A cup-shaped piston that reduces a pump's stroke slides over this fixed guide and is filled with oil through it. From the flat iron face on which the guide stands, the floor inside the cup moves between 70.4 and 94.5 mm, and its open end between 10.4 and 34.5. The cup's bore is 26 mm. Oil at up to 280 bar comes from a 6 mm hole in the iron, on the guide's axis, and the joint between the two may leak only by clearance. For the first 8 mm, a neighbouring plate leaves 21 mm of room beside the axis; on the other side the housing's wall leaves 18. A 5 mm drain hole in the iron face, its middle 18 mm from the axis, must stay open. The guide must come out for service. One goes into each of 400 pumps a year.

The cup should stay well guided when it is furthest out, so I make the guide as long as the nearest floor allows: 69 mm, which leaves 1.4 mm. Some 34 mm of it is then still inside the cup. The stem is 25.97 mm thick, and its 0.03 mm of play is the seal.

An M16 x 1.5 thread, 20 mm long, holds it in the iron. Oil presses on the 26 mm end more than it can on the thread, so pressure seats the guide and doesn't pull on the thread. A hexagon at the foot, 28.6 mm across flats and 8 mm high, takes the spanner and ends 2.4 mm short of the cup. Its corners reach 16.5 mm from the axis, so they clear the housing's wall by 1.5 mm and cover at most 1 mm of the drain hole's edge. An 8 mm hole runs right through for the oil.

Hexagon bar gives the foot without milling; the rest is turned. 31CrMoV9 is nitrided for wear, then ground on the stem.

The part in CadQuery (millimetres):

```python
"""Control guide."""

import math

import cadquery as cq

FIT = 0.03
GUIDE_THREAD = (16, 1.5, 20)
GUIDE_HEX = (28.575, 8)
GUIDE_BORE = 8
CONTROL_D = 26
CONTROL_GUIDE_L = 69


def turned(points):
    """A round piece from the (diameter, z) corners of its outside."""
    points = [(0, points[0][1])] + points + [(0, points[-1][1])]
    section = [(d / 2, z) for d, z in points]
    return cq.Workplane("XZ").polyline(section).close().revolve(360, (0, 0, 0), (0, 1, 0))


def stud(d, pitch, length):
    """Corners of a threaded end under a shoulder at z = 0, with its relief."""
    root = d - 1.6 * pitch
    return [(root, 0), (root, -2 * pitch), (d, -2.8 * pitch), (d, 0.8 * pitch - length), (root, -length)]


CONTROL_GUIDE = [(CONTROL_D - 2, CONTROL_GUIDE_L), (CONTROL_D - FIT, CONTROL_GUIDE_L - 1), (CONTROL_D - FIT, GUIDE_HEX[1])]

guide = (
    cq.Workplane("XY")
    .polygon(6, GUIDE_HEX[0] / math.cos(math.pi / 6))
    .extrude(GUIDE_HEX[1])
    .union(turned(CONTROL_GUIDE))
    .union(turned(stud(*GUIDE_THREAD)))
    .faces(">Z")
    .workplane()
    .hole(GUIDE_BORE)
)

result = guide
```
